Users of a small classroom robot mount their own boards and sensors on this top plate with M3 screws, at spacings nobody can predict. Measured from the plate's centre, it sits on four M3 studs at 33 mm to each side and 39.5 mm to front and rear, 12 mm above the tops of the tyres. A battery box is held by two M3 screws 15.7 mm apart on a sideways line 39.5 mm behind the centre; the box starts 10 mm behind the centre, and its lead, with a plug of 7.4 x 5.75 mm, must go down just ahead of it. The plate carries 0.5 kg indoors, the robot turns inside a 180 mm circle, and 20,000 are needed a year.

Unknown hole spacings call for slots. I cut them 3.3 mm wide for M3: eight on each side, and four of 44 mm across the centre line. One of those four lies 39.5 mm behind the centre and takes both battery-box screws.

The sheet is 3 mm acrylic, laser-cut. It clears the tyres by 12 mm, so it can stay a full disc. At 135 mm it lies well inside the turning circle. A 19.5 mm centre hole passes the plug, which is 9.4 mm over its corners, and ends 0.25 mm short of the box.

Between the posts, the weakest line runs sideways through the centre, where slots and hole leave 39.5 mm. With 4.9 N in the middle of the 79 mm span, the stress is 97 N mm over 59 mm³, or 1.6 MPa. The thinnest web, 1.9 mm, is between the short rear slots and the rim.

The part in FreeCAD (millimetres):

```python
"""Upper deck."""

import FreeCAD as App
import Part
from FreeCAD import Vector

SIDES = (1, -1)
M3_HOLE = 3.3
SHEET = 3
DECK_D = 135
STANDOFF_X, STANDOFF_Y = 33, 39.5
CENTRE_HOLE_D = 19.5
HOLDER_Y = 39.5
SLOT_W = 3.3
SIDE_SLOTS = [(24, 20, 58), (14, 30, 58), (0, 20, 58), (-10, 20, 58), (-20, 14, 57), (-33, 30, 52.5), (53, 32, 37.5), (-59.5, 13, 22)]  # y, from x, to x
CROSS_SLOTS, CROSS_SLOT_L = (60.5, 54, HOLDER_Y, -45), 44
UPPER_HOLES = [(18, 19), (23, 15.5), (19.7, -32.7), (24.7, -31)]


def both_sides(points):
    return [(s * x, y) for x, y in points for s in SIDES]


def slot(x, y, length):
    """Slot along x, centred on (x, y), with its overall length."""
    r = SLOT_W / 2
    left, right = x - length / 2 + r, x + length / 2 - r
    outline = Part.Wire([
        Part.LineSegment(Vector(left, y - r, 0), Vector(right, y - r, 0)).toShape(),
        Part.Arc(Vector(right, y - r, 0), Vector(right + r, y, 0), Vector(right, y + r, 0)).toShape(),
        Part.LineSegment(Vector(right, y + r, 0), Vector(left, y + r, 0)).toShape(),
        Part.Arc(Vector(left, y + r, 0), Vector(left - r, y, 0), Vector(left, y - r, 0)).toShape(),
    ])
    return Part.Face(outline).extrude(Vector(0, 0, SHEET))


STANDOFF_SPOTS = both_sides([(STANDOFF_X, -STANDOFF_Y), (STANDOFF_X, STANDOFF_Y)])

deck = Part.makeCylinder(DECK_D / 2, SHEET)
cutouts = [Part.makeCylinder(CENTRE_HOLE_D / 2, SHEET)]
for y, start, end in SIDE_SLOTS:
    for x, _ in both_sides([((start + end) / 2, y)]):
        cutouts.append(slot(x, y, end - start))
for y in CROSS_SLOTS:
    cutouts.append(slot(0, y, CROSS_SLOT_L))
for x, y in STANDOFF_SPOTS + both_sides(UPPER_HOLES):
    cutouts.append(Part.makeCylinder(M3_HOLE / 2, SHEET, Vector(x, y, 0)))

result = deck.cut(cutouts)
Part.show(result)
```
